A housing is needed for the brake behind a 57 mm square motor. From its mouth, it centres on a 49.97 mm spigot 1.5 mm high and is held by M3 screws at 25.5 and 16.2 mm from the two centre lines; the brake body, 49.94 mm across with four M3 threads on a 40 mm circle, ends at 34 mm. A coil socket 4.5 mm wide slides in along one side, up to 26 mm from the axis, and takes its plug from outside at 25.9 mm, under a cable hood with two M2.5 screws at 23.5 mm, 8.5 mm either side of centre. On the opposite side a feeler gauge must reach the air gap at 10.3 mm, through a 12 mm hole that a rubber plug then closes, and a driver must pass the corners to four M4 screws on a 47.14 mm square. It carries 2.7 N m beside a strong magnet, at up to about 95 °C; 3,000 a year.

A steel housing 1 mm from the outer pole would draw off the magnet's flux, so this one is aluminium. At 3,000 a year a die pays for the fluted outside, and A380 casts well; only the mouth, the 50 mm bore with its floor, and the holes are machined.

It is 40 mm long with a 6 mm end wall, where counterbores sink the brake's screw heads. Notched corners let the driver by. Eight flutes make room for the cover's screw heads above a 7 mm foot. Four screws are enough, but eight holes let the cover go on four ways round. Between flute and bore the wall goes down to about 1.8 mm, and outside the socket's groove to about 1.5 mm.

A cored groove, 7 mm wide, lets the socket in, and a 6.5 mm hole admits its plug. The gauge's hole is 12 mm across. The sides have 0.7° of draft.

The model, in CadQuery:

```python
"""Brake cover."""

from math import atan2, cos, degrees, dist, radians, sin, sqrt, tan
import cadquery as cq

FLANGE_SIDE = 60
FLANGE_T = 9.5
BARREL_L = 38.5
ADAPTER_T = 5.5
MOTOR_SIDE = 57
FRONT_CAP_L = 12
REAR_CAP_L = 11
SHEET, STATOR_SHEETS = 0.5, 108
STACK_L = SHEET * STATOR_SHEETS
COVER_L, FOOT_T = 40, 7
X_BARREL = FLANGE_T
X_ADAPTER = X_BARREL + BARREL_L
X_MOTOR = X_ADAPTER + ADAPTER_T
X_STACK = X_MOTOR + FRONT_CAP_L
X_REAR_CAP = X_STACK + STACK_L
X_COVER = X_REAR_CAP + REAR_CAP_L
X_END = X_COVER + COVER_L
LEAD_IN = 0.4
CLEARANCE = {2.5: 2.9, 3: 3.4, 4: 4.5, 5: 5.5}
NEMA_SQUARE = 47.14
NOTCH_R = 4
RIB_R = 1.5
TIE_X = 16.2
TIE_Y = 25.5
CAST_FILLET = 0.8
COVER_DRAFT = 0.7  # die-casting draft
FLUTE_WALL, FLUTE_FLOOR, FLUTE_R, FLUTE_EDGE_R, COVER_EDGE_R = 13, 22.6, 3, 1.2, 0.5
COVER_BORE, COVER_END_T, COVER_DISH_D, COVER_DISH_H = 50, 6, 28, 2.5
BRAKE_CIRCLE, BRAKE_BORE_D, BRAKE_BORE_H = 40, 6.5, 3.4
PLUG_Z = 13  # the gauge's hole, which the rubber plug closes
PLUG_HOLE = 12
BRAKE_HOOD = dict(length=18, width=23, waist=23, skirt=4.6, height=9, roof=(1, 15.5, 16), screw=(8.5, 8.5, 4.2), cable=4.8)
BRAKE_HOOD_Z = 15
X_BRAKE_BACK = X_END - COVER_END_T
BRAKE_FLANGE_T = 4
MAGNET_T = 1.5
WEB_T = 3.5
MAGNET_PLAY = 0.1
X_MAGNET = X_BRAKE_BACK - BRAKE_FLANGE_T - MAGNET_PLAY - MAGNET_T
X_WEB = X_MAGNET - WEB_T
COVER_GROOVE_W = 7
COVER_GROOVE_FLOOR = 26.4
COVER_CORE_DRAFT = 1.1
X_BRAKE_LEAD, LEAD_HOLE = X_WEB + 1, 6.5

# half section of the turned cover as (radius, z) points
COVER_TURNED = [
    (FLANGE_SIDE, 0), (FLANGE_SIDE, COVER_L), (0, COVER_L), (0, COVER_L - COVER_END_T),
    (COVER_BORE / 2, COVER_L - COVER_END_T), (COVER_BORE / 2, LEAD_IN), (COVER_BORE / 2 + LEAD_IN, 0)]
CAST_STOCK = 0.5


def polar(radius, angle):
    return radius * cos(radians(angle)), radius * sin(radians(angle))


def on_circle(d, count=4, start=45):
    return [polar(d / 2, start + 360 * k / count) for k in range(count)]


def corners(x, y):
    return [(x, y), (-x, y), (-x, -y), (x, -y)]


BRAKE_HOLES = on_circle(BRAKE_CIRCLE)
TIE_HOLES = corners(TIE_X, TIE_Y)
COVER_HOLES = corners(TIE_Y, TIE_X)
FOOT_HOLES = TIE_HOLES + COVER_HOLES  # one in each flute, so that the cover fits four ways round
BRAKE_LEAD_Z = X_BRAKE_LEAD - X_COVER


def slope(height, angle):
    return height * tan(radians(angle))


def motor_outline(z, fluted=False):
    """The 57 mm frame, notched round the four fixing screws; fluted, it also clears the cover's screw heads.

    The outline is drawn at height z, drawn in by the draft."""
    half, notch = MOTOR_SIDE / 2, NEMA_SQUARE / 2
    inset = slope(z + CAST_STOCK, COVER_DRAFT)
    # the rounds of one quarter: centre, radius, first and last angle; clockwise ones are hollow
    if fluted:
        edge = FLUTE_FLOOR - FLUTE_EDGE_R
        along = sqrt((NOTCH_R + FLUTE_EDGE_R) ** 2 - (notch - edge) ** 2)
        touch = degrees(atan2(along, notch - edge))
        rounds = [
            (half - FLUTE_EDGE_R, FLUTE_WALL - FLUTE_EDGE_R, FLUTE_EDGE_R, 0, 90),
            (FLUTE_FLOOR + FLUTE_R, FLUTE_WALL + FLUTE_R, FLUTE_R, 270, 180),
            (edge, notch - along, FLUTE_EDGE_R, 0, touch),
            (notch, notch, NOTCH_R, 180 + touch, 270 - touch),
            (notch - along, edge, FLUTE_EDGE_R, 90 - touch, 90),
            (FLUTE_WALL + FLUTE_R, FLUTE_FLOOR + FLUTE_R, FLUTE_R, 270, 180),
            (FLUTE_WALL - FLUTE_EDGE_R, half - FLUTE_EDGE_R, FLUTE_EDGE_R, 0, 90),
        ]
    else:
        rib = notch - NOTCH_R - RIB_R
        rounds = [
            (half - RIB_R, rib, RIB_R, 0, 90),
            (notch, notch, NOTCH_R, 270, 180),
            (rib, half - RIB_R, RIB_R, 0, 90),
        ]

    quarter = []
    for x, y, r, first, last in rounds:
        r += -inset if last > first else inset
        ends = [polar(r, angle) for angle in (first, (first + last) / 2, last)]
        quarter.append([(x + dx, y + dy) for dx, dy in ends])

    at = quarter[0][0]
    frame = cq.Workplane("XY", origin=(0, 0, z)).moveTo(*at)
    for _ in range(4):
        for start, middle, end in quarter:
            if dist(at, start) > 1e-6:
                frame = frame.lineTo(*start)
            frame = frame.threePointArc(middle, end)
            at = end
        quarter = [[(-y, x) for x, y in arc] for arc in quarter]
    return frame.close().val()


def drafted_frame(height, fluted=False):
    frame = cq.Solid.makeLoft([motor_outline(-CAST_STOCK, fluted), motor_outline(height, fluted)], True)
    return cq.Workplane(obj=frame).faces(">Z").edges().fillet(COVER_EDGE_R)


def core_pin(d, tip, root, angle):
    """A drafted core with a round edge, d across at its tip."""
    pin = cq.Solid.makeCone(d / 2 + slope(tip - root, angle), d / 2, tip - root, pnt=cq.Vector(0, 0, root))
    return cq.Workplane(obj=pin).faces(">Z").edges().fillet(CAST_FILLET)


def cover_side(z, side=1):
    """A plane on the cover's hood side (1) or gauge side (-1): z looks out, x along the side to the rear."""
    lean = radians(COVER_DRAFT)
    return cq.Plane(
        origin=(side * (MOTOR_SIDE / 2 - slope(z + CAST_STOCK, COVER_DRAFT)), 0, z),
        xDir=(-side * sin(lean), 0, cos(lean)),
        normal=(side * cos(lean), 0, sin(lean)),
    )


def socket_groove():
    """The cored way of the coil's socket, from the cover's mouth to just past the 6.5 mm hole for its plug."""
    end = BRAKE_LEAD_Z + COVER_GROOVE_W / 2 + 0.5
    length = end + CAST_STOCK + 0.5
    spread = slope(length, COVER_CORE_DRAFT)
    width = COVER_GROOVE_W + 2 * spread
    mouth = cq.Sketch().rect(width, width).vertices().fillet(CAST_FILLET + spread)
    return (
        cq.Workplane("XY", origin=(COVER_GROOVE_FLOOR - COVER_GROOVE_W / 2, 0, end - length))
        .placeSketch(mouth)
        .extrude(length, taper=COVER_CORE_DRAFT)
    )


def cover_casting():
    floor = COVER_L - COVER_END_T
    return (
        drafted_frame(COVER_L, fluted=True)
        .union(drafted_frame(FOOT_T))
        .cut(socket_groove())
        .cut(core_pin(COVER_DISH_D, floor + COVER_DISH_H, floor - COVER_DISH_H, 10))
    )


BRAKE_HOOD_SCREWS = [(BRAKE_HOOD["screw"][0], side * BRAKE_HOOD["screw"][1]) for side in (-1, 1)]

turned = cq.Workplane("XZ").polyline(COVER_TURNED).close().revolve(360, (0, 0, 0), (0, 1, 0))
lead_side = cq.Plane(origin=cover_side(BRAKE_LEAD_Z).origin, xDir=(0, 1, 0), normal=(1, 0, 0))

cover = (
    cover_casting()
    .intersect(turned)
    .copyWorkplane(cq.Workplane("XY"))
    .pushPoints(FOOT_HOLES)
    .circle(CLEARANCE[3] / 2)
    .cutBlind(FOOT_T)
    .copyWorkplane(cq.Workplane("XY", origin=(0, 0, COVER_L)))
    .pushPoints(BRAKE_HOLES)
    .cboreHole(CLEARANCE[3], BRAKE_BORE_D, BRAKE_BORE_H, COVER_END_T)
)
cover = cover.cut(cq.Workplane(cover_side(PLUG_Z, -1)).circle(PLUG_HOLE / 2).extrude(7, both=True))
cover = cover.cut(cq.Workplane(lead_side).circle(LEAD_HOLE / 2).extrude(7, both=True))
cover = cover.cut(
    cq.Workplane(cover_side(BRAKE_HOOD_Z)).pushPoints(BRAKE_HOOD_SCREWS).circle(2.5 / 2).extrude(7, both=True)
)

result = cover
```
